An air cylinder swings the coil feeder's hold-down arm through a lever on the arm's shaft. We need the hub that joins this lever to the shaft.

Take the middle plane of the lever as datum. The lever is 20 mm mild steel plate with a 95 mm eye, and the hub sits centrally in it. The shaft is 60 mm in diameter and carries a parallel key 18 x 11 x 63 mm, also central, sunk 7 mm into the shaft. The shaft is pushed in lengthwise at assembly, and afterwards the lever must not wander along it.

The cylinder puts up to 620 N m on the lever, in both directions, over a swing of about 39°. The brackets of the shaft's bearings stand 130 mm in front of the datum and 125 mm behind it.

It works indoors among oil and dust. We build 60 machines a year, with one hub in each.

The hub has to pass 620 N m from a 20 mm plate to a keyed 60 mm shaft. At the shaft's surface that is 620 / 0.030 = 20.7 kN. The key stands 4 mm out of the shaft, so a keyway in the plate alone would see 20,700 / (4 x 20) = 259 MPa, more than the 225 MPa at which S235 of this thickness yields.

I therefore make the hub 70 mm long, which covers the whole key. Its straight flanks are 45 mm long, and the pressure falls to 115 MPa.

The hub is turned from S235, which welds readily into the lever's eye, so the outside is 95 mm. The keyway is broached to 34.4 mm from the axis and leaves 13.1 mm of wall above it. That is enough thread for an M8 set screw, which presses on the key and stops the lever from wandering. The screw sits 18 mm from the middle, beside the plate and still over the key's flat top.

The model, in CadQuery:

```python
"""Arm lever hub."""

import cadquery as cq

KEYS = {17: (5, 5, 3, 2.3), 22: (6, 6, 3.5, 2.8), 30: (8, 7, 4, 3.3), 38: (10, 8, 5, 3.3), 44: (12, 8, 5, 3.3),
        65: (18, 11, 7, 4.4), 85: (22, 14, 9, 5.4), 95: (25, 14, 9, 5.4)}  # DIN 6885, shafts up to: width, height, in shaft, in hub
LEAD_IN = 0.5
PIVOT_D = 60


def key_size(d):
    return next(size for limit, size in KEYS.items() if d <= limit)


def set_size(d):
    return 6 if d <= 30 else 8


d = PIVOT_D
hub_d = 95
length = 70
screw_z = 18
width, _, _, depth = key_size(d)

# A bore with a lead-in at each end
hub = (
    cq.Workplane("XY")
    .circle(hub_d / 2)
    .extrude(length / 2, both=True)
    .faces("|Z")
    .edges()
    .chamfer(1)
    .faces(">Z")
    .workplane()
    .hole(d)
    .edges("%CIRCLE")
    .edges(cq.selectors.RadiusNthSelector(0))
    .chamfer(LEAD_IN)
)

# Its keyway at +y and a set screw's hole over the key
keyway = cq.Workplane("XY").box(width, d / 2 + depth, length, centered=(True, False, True))
screw_hole = (
    cq.Workplane("XZ", origin=(0, 0, screw_z))
    .circle(set_size(d) / 2)
    .extrude(-(hub_d / 2 + 1))
)

result = hub.cut(keyway).cut(screw_hole)
```
